- Carries two upright walls that hold a camera tag above a small running robot.
- Datum: centre of the cross arm that it stands on, x forward, y across, z = 0 on the arm's top. The arm is 26 mm long in x and must not be cut.
- Two motors flank it. Each rests on a 20 mm square pad, 1.5 mm thick, with inner corners at (±10, ±20). The motors' tails are 12 mm wide, overhang the pads inward to |y| = 16 and start at z = 1.5.
- The walls are 3 mm thick, with middle planes at y = ±10.5. Each ends in a tenon 14 mm wide and 2.5 mm long.
- A circuit board 16 mm wide passes between the walls, its underside at z = 4.
- Sideways load: about 1 N, 54 mm up. Five a year.

As the arm has to stay whole, the tenons need a plate of their own, and the circuit board caps its height. Polystyrene sheet of 3 mm holds the full 2.5 mm tenon and leaves 1 mm under the board. It bonds easily and routes in one setting.

The plate fills the arm's 26 mm and is 41 mm across, for a long base against the sideways load. At that width it would hit the pads and the motor tails, so each end has a 45 degree vee. The vees leave at least 0.6 mm, measured along x, beside the pad corners and the tails, and a 28 mm waist between them. They also centre the plate when it is glued down.

The mortises go right through and have round ends, as a cutter leaves them. They are 3.3 mm wide and 16.7 mm long, so the square tenon enters without hand filing.

CAD program (FreeCAD, mm):

```python
"""Stand foot. Glued flat on the middle cross arm, between the two motors."""

import FreeCAD as App
import Part
from FreeCAD import Vector

MID_Y = 40
PAD = 20
SCREW_BACK = 10
ARM_W = 26
SHEET_T = 3
WALLS_APART = 21
TENON_W = 14
SLOT_PLAY = 0.3
FOOT_W, FOOT_WAIST, FOOT_PLAY, FOOT_R = 41, 28, 0.6, 1.5  # the foot's vees lie on the corners of the middle pads

pad_edge = MID_Y - SCREW_BACK - PAD / 2
vee_floor = PAD + 2 * (FOOT_PLAY - pad_edge) + FOOT_WAIST
vee_mouth = vee_floor + FOOT_W - FOOT_WAIST

half_plan = [
    Vector(ARM_W / 2, FOOT_W / 2, 0),
    Vector(vee_mouth / 2, FOOT_W / 2, 0),
    Vector(vee_floor / 2, FOOT_WAIST / 2, 0),
    Vector(-vee_floor / 2, FOOT_WAIST / 2, 0),
    Vector(-vee_mouth / 2, FOOT_W / 2, 0),
    Vector(-ARM_W / 2, FOOT_W / 2, 0),
]
points = half_plan + [Vector(-p.x, -p.y, 0) for p in half_plan]
plan = Part.Face(Part.makePolygon(points + points[:1]))
foot = plan.extrude(Vector(0, 0, SHEET_T))

vee_corners = [
    e for e in foot.Edges
    if e.BoundBox.ZLength > SHEET_T / 2 and abs(e.CenterOfMass.x) < PAD / 2
]
foot = foot.makeFillet(FOOT_R, vee_corners)

x = (TENON_W - 2 * SLOT_PLAY) / 2
r = (SHEET_T + SLOT_PLAY) / 2
slot_wire = Part.Wire([
    Part.LineSegment(Vector(-x, -r, 0), Vector(x, -r, 0)).toShape(),
    Part.Arc(Vector(x, -r, 0), Vector(x + r, 0, 0), Vector(x, r, 0)).toShape(),
    Part.LineSegment(Vector(x, r, 0), Vector(-x, r, 0)).toShape(),
    Part.Arc(Vector(-x, r, 0), Vector(-x - r, 0, 0), Vector(-x, -r, 0)).toShape(),
])
slot = Part.Face(slot_wire).extrude(Vector(0, 0, SHEET_T))
for y in (-WALLS_APART / 2, WALLS_APART / 2):
    foot = foot.cut(slot.translated(Vector(0, y, 0)))

result = foot
Part.show(result)
```
